- Job: the outrigger at the foot of a gantry column. It carries the column's tipping moment out to a base plate.
- Datum: the column's outer face and the top of the base plate.
- Column: 250 mm square, with corners rounded to 16 mm; the box butts against its face.
- Base plate: runs under the box to 280 mm from the column's face.
- Strut: 160 mm square and 12° off upright. It lands 250 mm above the base plate, from 91 to 255 mm out, and needs a weld at its toe. Its inside is open to the air.
- A 10 mm cover closes the outer end, and also needs a weld to the base plate.
- Load: 14 kN·m at the column's face when a bridge hits its end stops.
- Indoors, dry, painted after joining.
- 60 a year.

The strut's landing fixes the height at 250 mm, and the column's face allows the same width. A length of 250 x 250 x 8 S235 square tube therefore fits both, and only needs sawing to length. Its section modulus is about 585 cm³, so 14 kN·m gives 24 N/mm². The column's face is flat over only 218 mm, so its rounded corners fall away from the box's side walls, by 2 mm at their inside and 16 mm at their outside. The weld to the column must fill that groove.

The length is 260 mm. That leaves 5 mm beyond the strut's toe for its weld, and with the 10 mm cover the box ends 10 mm short of the base plate's edge, which leaves room for the weld there.

Column and cover close the tube's ends, so air heated by welding needs a way out. A 6 mm hole in the top wall, 180 mm from the column, opens under the strut. It vents the box into the strut and is covered from dirt and paint.

The part in CadQuery (millimetres):

```python
"""Short foot box. Its z runs outward from the column's face and its x points up; the origin is on the tube's axis, 125 above the base plate."""

import cadquery as cq

COLUMN = (250, 250, 8, 16)  # w, h, wall, r
w, h, wall, r = COLUMN
FACE = w / 2
SHORT_FOOT_REACH = 385
VENT = 6

length = SHORT_FOOT_REACH - FACE

bore = (
    cq.Workplane("XY")
    .rect(w - 2 * wall, h - 2 * wall)
    .extrude(length)
    .edges("|Z")
    .fillet(r - wall)
)
vent = cq.Workplane("YZ", origin=(w / 2, 0, 180)).circle(VENT / 2).extrude(-wall)

result = (
    cq.Workplane("XY")
    .rect(w, h)
    .extrude(length)
    .edges("|Z")
    .fillet(r)
    .cut(bore)
    .cut(vent)
)
```
